This piece joins an overhung 24 kg motor to a pump casing and clamps the casing's cover. Distances run from the casing's joint face toward the motor. The casing takes eight 3/8-16 screws on 186 mm, the first 22.5° from horizontal. The cover's rim, 171 mm across and 5 mm thick, starts at 0; two 1/4-20 screws hold it, 72 mm from the axis at 45° and 225°. Its 66 mm seal boss reaches to 39 mm, and a hollow round the boss, which reaches 72 mm from the axis, must drain. The motor's face, 168 mm across, lies at 65 mm, with a 114.26 mm pilot 4 mm high and four 3/8-16 holes on 149.2 mm at 45°. The cover pushes with 37 kN at proof pressure. Seal leakage must show and run out below. We build 2,000 a year.

Two flanges on a short barrel suit a sand casting in grey iron, with a core for the bore and a ring core for the waist. The recesses that centre cover and motor are turned.

The casing flange is 13 mm thick at its screws, which leaves 7 mm behind the cover's rim. There the 37 kN gives a shear of 37,000/(π × 171 × 7) = 10 MPa. Bending is worse: the rim bears from 72 to 85.5 mm off the axis, on average 6.75 mm inside its edge, which without the barrel's help gives 6 × 37,000 × 6.75/(π × 171 × 7²) = 57 MPa. Class 30 iron breaks at about 200 MPa. The motor flange is 9.5 mm, with 1 mm lands under the screw heads, so its back needs facing only there. The barrel is 112 mm outside. With the motor's centre about 120 mm beyond its face, the weight bends it by 36 N m at the slots, under 1 MPa.

The bore widens by 5° from both ends to 96 mm, where a 30 × 8 mm slot underneath lets leakage out; the same slot above gives a view of the shaft behind the seal. A 10.5 mm hole drains the cover's hollow, and a 6 mm notch drains the motor's recess.

The part in FreeCAD (millimetres):

```python
"""Adapter.

The origin lies on the axis in the casing's joint face. x runs away from the motor, so the brief's distances are negative here; z is up, and angles run from +y toward +z.
Stations (_X) count from the pump's discharge centre line, 40 mm from the joint face on the pump's side.
"""

import math

import FreeCAD as App
import Part
from FreeCAD import Vector

BREAK = 0.6  # chamfer of machined edges
DEBURR = 0.5  # chamfer of edges where a cut runs out on the cast skin
FIT = 0.04  # mean play of the slip fits on the shaft and in the motor, off the inner part
SPIGOT_FIT = 0.07  # mean play of the three turned spigots from the motor to the casing
UNC_CLEAR = 10.5
QUARTER_CLEAR = 7
RIB_T = 8
BLEND = 3
JOINT_X = -40
JOINT_PCD = 186
JOINT_SCREWS = 8
JOINT_ANGLES = [(k + 0.5) * 360 / JOINT_SCREWS for k in range(JOINT_SCREWS)]
RIM_D = 171
RIM_T = 5
COVER_SCREW_R = 72
COVER_ANGLES = [45, 225]
COVER_LUG_R = 8
ADAPTER_D, ADAPTER_T, ADAPTER_FOOT_T = 228.6, 13, 9.5
LAND_H, LAND_W = 1, 19  # machined lands under the screw heads
BARREL_D, BARREL_BORE, BARREL_FALL, SIGHT_X, SIGHT_SLOT = 112, 96, 5, -74, (30, 8)  # the bore falls by so many degrees from both ends to the drain slot
WEEP_R, WEEP_W = 68, 6  # a hole drains the bottom of the cover's pocket, and a notch the recess for the motor's pilot
FACE_X, FACE_PCD, PILOT_D, PILOT_H = -105, 149.2, 114.3, 4
FACE_ANGLES = [45, 135, 225, 315]
LAND_X, RECESS_X = FACE_X + ADAPTER_FOOT_T + LAND_H, FACE_X + PILOT_H + 0.5  # of the adapter
MOTOR_R = 84
ORIGIN, SHAFT = Vector(0, 0, 0), Vector(1, 0, 0)


def polar(r, angle):
    return r * math.cos(math.radians(angle)), r * math.sin(math.radians(angle))


def tan(angle):
    return math.tan(math.radians(angle))


def axial(x, r=0, angle=0):
    """A place at x from the joint face."""
    return Vector(x, *polar(r, angle))


def hole(place, diameter, depth):
    """A drill from that place towards the motor."""
    return Part.makeCylinder(diameter / 2, depth, place, -SHAFT)


def outline(corners):
    """A face through corners (u, v) or (u, v, radius)."""
    points = [Vector(corner[0], corner[1], 0) for corner in corners]
    path, arcs = [], []
    for i, (u, v, *radius) in enumerate(corners):
        point = points[i]
        if not radius:
            path.append((point, point))
            continue
        before = (points[i - 1] - point).normalize()
        after = (points[(i + 1) % len(points)] - point).normalize()
        half = before.getAngle(after) / 2
        inward = (before + after).normalize()
        start = point + before * (radius[0] / math.tan(half))
        end = point + after * (radius[0] / math.tan(half))
        middle = point + inward * (radius[0] / math.sin(half) - radius[0])
        path.append((start, end))
        arcs.append((i, Part.Arc(start, middle, end).toShape()))
    arcs = dict(arcs)
    edges = []
    for i in range(len(path)):
        edges.append(Part.LineSegment(path[i - 1][1], path[i][0]).toShape())
        if i in arcs:
            edges.append(arcs[i])
    return Part.Face(Part.Wire(edges))


def half_section(origin, corners):
    """The half section of a round piece from corners (station, radius), with the piece's origin at that station."""
    return outline([(x - origin, *rest) for x, *rest in corners])


def rib(sketch, thick, radius):
    """A cast rib with rounded edges, centred on its sketch."""
    plate = sketch.translated(Vector(0, 0, -thick / 2)).extrude(Vector(0, 0, thick))
    edges = [e for e in plate.Edges if abs(abs(e.CenterOfMass.z) - thick / 2) < 0.01]
    return plate.makeFillet(radius, edges)


COVER_HOLES = [axial(-RIM_T, COVER_SCREW_R, angle) for angle in COVER_ANGLES]
WEEP_HOLE = axial(-RIM_T, WEEP_R, 270)


def adapter_bore(x):
    """A corner of the adapter's cored bore, which is widest at the drain slot."""
    return x, BARREL_BORE / 2 - abs(x - SIGHT_X) * tan(BARREL_FALL)


def land(x, r, angle, width, amount):
    """A land round the screw at radius r, open outwards, from x along the shaft, counted from the joint face."""
    a, b = Vector(x, r, -width / 2), Vector(x, r, width / 2)
    c, d = Vector(x, r + width, width / 2), Vector(x, r + width, -width / 2)
    edges = [Part.Arc(a, Vector(x, r - width / 2, 0), b).toShape()] + Part.makePolygon([b, c, d, a]).Edges
    return Part.Face(Part.Wire(edges)).extrude(SHAFT * amount).rotated(ORIGIN, SHAFT, angle)


def adapter_lands(high):
    """The lands under the motor screws and the cover screws, so high above the cast faces."""
    x, amount = RECESS_X - JOINT_X, LAND_X - LAND_H + high - RECESS_X
    disc = Part.makeCylinder(MOTOR_R, amount, Vector(x, 0, 0), SHAFT)
    lands = [land(x, FACE_PCD / 2, angle, LAND_W, amount).common(disc) for angle in FACE_ANGLES]
    lands += [land(2 * LAND_H - ADAPTER_T, COVER_SCREW_R, angle, 2 * COVER_LUG_R, -LAND_H - high) for angle in COVER_ANGLES]
    return lands


ADAPTER_BEVEL = [(LAND_X - LAND_H - DEBURR + along, MOTOR_R - along) for along in (-DEBURR, LAND_H + 2 * DEBURR)]

back, foot, rim, pilot = JOINT_X - ADAPTER_T, FACE_X + ADAPTER_FOOT_T, ADAPTER_D / 2, (PILOT_D - FIT + SPIGOT_FIT) / 2
adapter = half_section(JOINT_X, [
    (JOINT_X, RIM_D / 2 + BREAK), (JOINT_X, rim - BREAK), (JOINT_X - BREAK, rim), (back + BREAK, rim), (back, rim - BREAK), (back, RIM_D / 2),
    (back + LAND_H, RIM_D / 2 - LAND_H), (back + LAND_H, BARREL_D / 2, 6), (foot, BARREL_D / 2, 6), (foot, MOTOR_R), (FACE_X + BREAK / 2, MOTOR_R), (FACE_X, MOTOR_R - BREAK / 2),
    (FACE_X, pilot + BREAK), (FACE_X + BREAK, pilot), (RECESS_X, pilot), adapter_bore(RECESS_X), adapter_bore(SIGHT_X), adapter_bore(JOINT_X - RIM_T),
    (JOINT_X - RIM_T, RIM_D / 2), (JOINT_X - BREAK, RIM_D / 2)]).revolve(ORIGIN, SHAFT, 360)

corners = [(back + 5, BARREL_D / 2 - 5), (back + 5, 80), (foot - 4, 69), (foot - 4, BARREL_D / 2 - 5)]
plate = rib(outline([(x - JOINT_X, r, 3) for x, r in corners]), RIB_T, 2.5)
adapter = adapter.multiFuse([plate.rotated(ORIGIN, SHAFT, angle) for angle in (0, 180)]).removeSplitter()

# the roots of the ribs: shorter than the ribs' own edges, which run from the foot to the flange
low, high = foot - JOINT_X, back + LAND_H - JOINT_X
roots = [e for e in adapter.Edges if e.Length < high - low - 2 and all(
    low - 0.1 < v.X < high + 0.1 and BARREL_D / 2 - 5 < abs(v.Y) < 80 and abs(v.Z) < RIB_T / 2 + 0.1 for v in e.Vertexes)]
adapter = adapter.makeFillet(BLEND, roots)

# sight slot above, drain slot below
x, z = SIGHT_X - JOINT_X, -BARREL_D / 2 - 1
u, v = (SIGHT_SLOT[0] - SIGHT_SLOT[1]) / 2, SIGHT_SLOT[1] / 2
slot = Part.Face(Part.Wire([
    Part.LineSegment(Vector(x - u, -v, z), Vector(x + u, -v, z)).toShape(),
    Part.Arc(Vector(x + u, -v, z), Vector(x + u + v, 0, z), Vector(x + u, v, z)).toShape(),
    Part.LineSegment(Vector(x + u, v, z), Vector(x - u, v, z)).toShape(),
    Part.Arc(Vector(x - u, v, z), Vector(x - u - v, 0, z), Vector(x - u, -v, z)).toShape()]))
adapter = adapter.cut(slot.extrude(Vector(0, 0, -2 * z)))

adapter = adapter.multiFuse(adapter_lands(LAND_H)).removeSplitter()
bevel = half_section(JOINT_X, [*ADAPTER_BEVEL, (LAND_X + DEBURR, MOTOR_R + DEBURR)])
adapter = adapter.cut(bevel.revolve(ORIGIN, SHAFT, 360))

holes = [hole(axial(0, JOINT_PCD / 2, angle), UNC_CLEAR, ADAPTER_T) for angle in JOINT_ANGLES]
holes += [hole(axial(LAND_X - JOINT_X, FACE_PCD / 2, angle), UNC_CLEAR, LAND_X - FACE_X) for angle in FACE_ANGLES]
holes += [hole(place, QUARTER_CLEAR, ADAPTER_T - RIM_T) for place in COVER_HOLES]
holes.append(hole(WEEP_HOLE, UNC_CLEAR, ADAPTER_T))
for tool in holes:
    adapter = adapter.cut(tool)
notch = Part.makeBox(RECESS_X - FACE_X, WEEP_W, ADAPTER_D / 2, Vector(FACE_X - JOINT_X, -WEEP_W / 2, -ADAPTER_D / 2))
adapter = adapter.cut(notch)

result = adapter.removeSplitter()
Part.show(result)
```
